A plunger switch has to cut the drives when a control cabinet's door is opened. The switch is 16 mm thick and 40 mm wide, with two mounting holes 25 mm apart; its plunger reaches 31 mm beyond their line and should be pressed 3 mm by the shut door. This puts the hole line 7 mm behind the back of the flat steel frame round the cabinet's mouth. The frame's inner edge is 22 mm from the switch's middle plane, and the cabinet's side wall 42 mm. Design what holds the switch to that frame; it sees only the plunger's spring force and the fitter's screwdriver. The quantity is 150 a year.

The switch must stand inside the opening, yet hang from a frame that starts 22 mm to its side. An angle of 2 mm DC01, laser-cut and bent once, bridges that gap and is welded behind the frame.

The upright leg lies flat against the switch's side. The other leg runs to 38 mm from the switch's middle plane, so it overlaps the frame by 16 mm for the weld and stops short of the wall. The bracket is 40 mm wide, like the switch.

Two M4 threads in the leg save loose nuts inside the cabinet. Their edges lie only about 1 mm from the bend, which would pull them out of shape, so they are left out of the laser-cut blank, and drilled and tapped after bending.

The model, in CadQuery:

```python
"""Switch bracket. Welded behind the frame round the cabinet's mouth; its origin is midway between the switch's
mounting holes, on the switch's middle plane, with y toward the side wall and z toward the door"""

import cadquery as cq

LIMIT_W = 40
LIMIT_T = 16
LIMIT_PITCH = 25
LIMIT_REACH = 31
SHEET_T = 1.5
CABINET = 600
CABINET_DEPTH = 172
DOOR_GAP = 3
DOOR_DEPTH = 18
DOOR_FACE = CABINET_DEPTH + DOOR_GAP + DOOR_DEPTH
DOOR_SWITCH_X, DOOR_PRESS, SWITCH_BRACKET_T = 256, 3, 2
DOOR_SWITCH_Z = DOOR_FACE - SHEET_T - LIMIT_REACH + DOOR_PRESS

t, top = SWITCH_BRACKET_T, CABINET_DEPTH - SHEET_T - DOOR_SWITCH_Z
face, end = LIMIT_T / 2, CABINET / 2 - 6 - DOOR_SWITCH_X

# An angle of sheet, with a bend of inside radius t
bracket = (
    cq.Workplane("YZ")
    .polyline([(face, -10), (face + t, -10), (face + t, top - t), (end, top - t), (end, top), (face, top)])
    .close()
    .extrude(LIMIT_W / 2, both=True)
    .edges(cq.selectors.NearestToPointSelector((0, face + t, top - t)))
    .fillet(t)
    .edges("<Y and >Z")
    .fillet(2 * t)
)

# Holes for the switch
holes = (
    cq.Workplane("XZ", origin=(0, face, 0))
    .pushPoints([(s * LIMIT_PITCH / 2, 0) for s in (-1, 1)])
    .circle(4 / 2)
    .extrude(-t)
)

result = bracket.cut(holes)
```
